On top of an oil tank stands a low dome, which holds air above the oil and is the way in for cleaning. Its wall joins the tank's top plate to a bolting flange whose underside is 77 mm higher. From the dome's centre, the opening in the top plate reaches 57 mm fore and aft and 168 mm to each side; the flange reaches 65 and 176 mm. Lid screws of M8 end inside the dome, 52 mm fore and aft of the centre.

The wall must be oil-tight at 0.1 bar and carry the lid with its filter while the machine hammers. Each dome takes two pieces, 120 a year.

A rectangle of 130 × 352 mm fills the flange's outline and leaves the opening free. Its inner faces lie 62 mm from the centre, 6 mm clear of the lid screws.

Two equal L-shaped pieces make the ring: one long side and one short side each, the second turned half round. That gives two bent corners and two welded ones from a single blank. The long leg stops 3 mm short of the full length, because the other piece's short leg closes that corner.

The sheet is 3 mm S355, laser-cut and bent with a 6 mm inside radius. Pressure hardly matters on so low a wall: 0.01 × 77² / (2 × 3²) = 3.3 MPa. The thickness is there for a sound weld to the heavier plates above and below.

The model, in CadQuery:

```python
"""Dome wall. One side and one end of the dome, which is the tank's air space and its way in for cleaning."""

import cadquery as cq

TANK_T = 3
DOME = (130, 352, 77)

radius = 6  # inside the bend
outer = radius + TANK_T

x, y = DOME[0] / 2, DOME[1] / 2
result = (
    cq.Workplane("XY")
    .moveTo(x, -y + TANK_T)
    .lineTo(x, y - outer)
    .tangentArcPoint((-outer, outer))
    .lineTo(-x, y)
    .lineTo(-x, y - TANK_T)
    .lineTo(x - outer, y - TANK_T)
    .tangentArcPoint((radius, -radius))
    .lineTo(x - TANK_T, -y + TANK_T)
    .close()
    .extrude(DOME[2] / 2, both=True)
)
```
